- Body of an outdoor tracked carrier, open at top and ends. It holds 59 kg of batteries and two gearmotors, in rain and mud. 150 a year.
- Datum: x from the centre line, y from midway between the wheel axes, z from the ground.
- Side bearers and end panels set the outside: x ±355, y −588 to 692, z 94 to 388.
- Two 50 mm square cross tubes pass through both walls at y ±210, z 135.
- Each wall takes a gearbox with its output at y 576, z 176: a 40 mm shaft passage and eight M8 screws on a 115 circle, the first at 22.5°. Peak torque 280 N m.
- Under each gearbox a separate trough is let in: 150 inward from the wall's outside, 192 long about y 576, up to z 106.
- M6 studs stand at (±264, ±20), (±294, −530) and (±294, −285).
- 16 mm drain grommets at (±325, −555).

The body has to keep water out and hold everything in line, so I make floor and walls from one sheet with only two folds and no seam along the bottom edges, except at the troughs. Stones will scrape paint off the floor, so the sheet is 3 mm stainless 304, which doesn't rust through there.

All openings are laser cut in the flat, before the walls go up at an inside radius of 4 mm. Folding needs no tool of its own, which suits 150 a year.

The cross tube openings are 50.5 mm square. The tube stands on the lower edge, with room left for fitting and welding. The trough openings have 0.25 mm of play at both ends and the inner edge. They cut through the fold and end at z 106, above the bend's outside at z 101, so that the seam lies in flat sheet.

The stud holes are 6 mm, for studs clinched flush from below, where stones can't catch them.

CAD program (build123d, mm):

```python
"""Hull tub."""

from math import cos, radians, sin
from build123d import *

SIDES = (1, -1)  # right, left
DOWN = (Align.CENTER, Align.CENTER, Align.MAX)
pitch = 72
span_links = 16
wheel_y = span_links * pitch / 2
lug_r = 170
roller_drop = 6  # the road rollers carry on hard ground, so that a turn scrubs only the middle of the track
axis_z = lug_r + roller_drop
hull_top = 388
hull_w, hull_z, panel_y, panel_t = 710, 94, -590, 2
hull_l, hull_t, hull_r = 1280, 3, 4
hull_y0 = panel_y + panel_t
hull_y1 = hull_y0 + hull_l
wall_x = hull_w / 2
weld_gap = 0.25
cross = 50
cross_r = 6
cross_y = 210
cross_z = 135
box_low = 86
box_l = 172
box_circle = 115
box_screws = [(box_circle / 2 * cos(radians(a + 22.5)), box_circle / 2 * sin(radians(a + 22.5))) for a in range(0, 360, 45)]
box_play, well_w, well_l, well_top = 4, 150, box_l + 20, hull_z + 12  # a well in the floor takes each reducer's feet
well_z = axis_z - box_low - box_play - hull_t
drain_d = 16
front_drains = [(s * 325, -555) for s in SIDES]
shaft_hole = 40
battery_pitch = 77
battery_count = 6
pack_w = battery_count * battery_pitch
pack_play = 4
strap_t = 3
strap_half = pack_w / 2 + strap_t + pack_play
stud_d = 6
tray_studs = [(a * (strap_half + 26), b * 20) for a in SIDES for b in SIDES]
shelf_half = 275
shelf_ys = (-560, -255)
shelf_studs = [(a * (shelf_half + 19), y) for a in SIDES for y in (shelf_ys[0] + 30, shelf_ys[1] - 30)]


def folded_section(corners, t, r):
    """A strip of thickness t along a mid-line of square corners, bent to inside radius r."""
    points = [Vector(c) for c in corners]
    lefts = [Vector(0, 0, 1).cross(b - a).normalized() * (t / 2) for a, b in zip(points, points[1:])]
    shifts = [lefts[0], *(a + b for a, b in zip(lefts, lefts[1:])), lefts[-1]]
    with BuildSketch() as section:
        Polygon(*[p - d for p, d in zip(points, shifts)], *[p + d for p, d in zip(points, shifts)][::-1], align=None)
        for p, d, a, b in zip(points[1:], shifts[1:], lefts, lefts[1:]):
            inside = d if a.cross(b).Z > 0 else -d
            fillet(section.vertices().sort_by_distance(p + inside)[0], r)
            fillet(section.vertices().sort_by_distance(p - inside)[0], r + t)
    return section.sketch


def channel_corners(width, bottom, left_top, right_top):
    """Mid-line of a channel of hull sheet, from its outer sizes."""
    half, low = (width - hull_t) / 2, bottom + hull_t / 2
    return [(-half, left_top), (-half, low), (half, low), (half, right_top)]


tub_corners = channel_corners(hull_w, hull_z, hull_top, hull_top)
notch_x, notch_l = wall_x - well_w - weld_gap, well_l + 2 * weld_gap


def wall_openings():
    """In y and z: cross tubes, drive shaft and reducer screws."""
    with BuildSketch() as openings:
        with Locations(*[(s * cross_y, cross_z + weld_gap) for s in SIDES]):
            RectangleRounded(cross + 2 * weld_gap, cross + 2 * weld_gap, cross_r)
        with Locations((wheel_y, axis_z)):
            Circle(shaft_hole / 2)
            with Locations(*box_screws):
                Circle(9 / 2)
    return openings.sketch


def floor_openings():
    with BuildSketch() as openings:
        with Locations(*front_drains):
            Circle(drain_d / 2)
        with Locations(*tray_studs, *shelf_studs):
            Circle(stud_d / 2)
    return openings.sketch


section, walls, floor = folded_section(tub_corners, hull_t, hull_r), wall_openings(), floor_openings()
with BuildPart() as part:
    with BuildSketch(Plane.XZ.offset(-hull_y1)):
        add(section)
    extrude(amount=hull_l)
    with BuildSketch(Plane.YZ):
        add(walls)
    extrude(amount=hull_w, both=True, mode=Mode.SUBTRACT)
    with Locations(*[(s * wall_x, wheel_y, well_top) for s in SIDES]):
        Box(2 * (wall_x - notch_x), notch_l, well_top - well_z, align=DOWN, mode=Mode.SUBTRACT)
    with BuildSketch(Plane.XY.offset(hull_z)):
        add(floor)
    extrude(amount=hull_t, mode=Mode.SUBTRACT)

result = part.part
```
